- Bearing for the output shaft of a small plastic gearbox, two on each shaft.
- The shaft is a 3 mm hexagon, 3.46 mm over its corners, and turns in the bearing at up to 211 rpm.
- It sits in an ABS housing: a 4.56 mm hole, 3.7 mm deep at the shallower place. It must not turn or work loose.
- From the housing's face, the nearest turning part is 0.5 mm away at one place and 0.75 mm at the other. At the tighter place that face is the floor of a round recess, 6.2 mm wide and 0.3 mm deep. The same bearing should fit both, and take side thrust from a 6 mm wide ring.
- Load: about 19 N running, 44 N with the shaft held at full torque.
- Greased at assembly, then left alone.
- 4,000 a year.

Six edges turning in ABS would scrape the hole wide, so the shaft gets a metal sleeve. I turn it in free-cutting brass, which runs well on steel with grease; at 4,000 a year it needs no tooling of its own.

The bore is 3.55 mm, 0.09 mm over the shaft's corners. The sleeve is 3.2 mm long, inside the 3.7 mm available. The hexagon bears on only one or two edges at a time, so at worst each millimetre of edge carries 44 / 3.2 = 14 N when the shaft is held, and 6 N running. At the brass's hardness of some 1,300 MPa, a sharp edge beds in until a strip about 0.01 mm wide carries it, which does no harm. How fast the turning edges wear the bore is still open: run a greased shaft in its bearings at 19 N and 211 rpm for 100 hours, some fifty sets of batteries, and measure the bore before the year's lot is turned. Up to 0.1 mm of wear leaves the gears free; if it is more, round the shaft's edges where they run.

The outside is 4.6 mm, a 0.04 mm press in the housing, which keeps it from turning. A tapered end starts it straight. The wall is then about 0.5 mm.

A 6 mm flange takes the side thrust off the plastic. At 0.4 mm thick it leaves 0.1 mm in the tighter place and 0.35 mm in the other. The bore is countersunk at the flange, where the shaft enters.

The part in build123d (millimetres):

```python
"""Eyelet. Plain bearing for the corners of the hexagon shaft. Its flange stands on z = 0."""

from build123d import *

LEAD_IN = 0.3
EYELET_D = 4.6
EYELET_BORE = 3.55
EYELET_L = 3.2
FLANGE_D = 6
FLANGE_T = 0.4


def section(*points):
    """Half section (radius, height) of a round piece; a third number rounds that corner."""
    with BuildSketch(Plane.XZ) as sketch:
        Polygon(*[point[:2] for point in points], align=None)
        for x, y, radius in [point for point in points if len(point) == 3]:
            fillet(sketch.vertices().sort_by_distance((x, y))[0], radius)
    return sketch.sketch


EYELET_OUTSIDE = [(EYELET_D / 2 - LEAD_IN, -EYELET_L), (EYELET_D / 2, 2 * LEAD_IN - EYELET_L), (EYELET_D / 2, 0), (FLANGE_D / 2, 0), (FLANGE_D / 2, FLANGE_T)]

bore = EYELET_BORE / 2
with BuildPart() as eyelet:
    revolve(section((bore, -EYELET_L), *EYELET_OUTSIDE, (bore + LEAD_IN, FLANGE_T), (bore, FLANGE_T - LEAD_IN)), Axis.Z)

result = eyelet.part
```
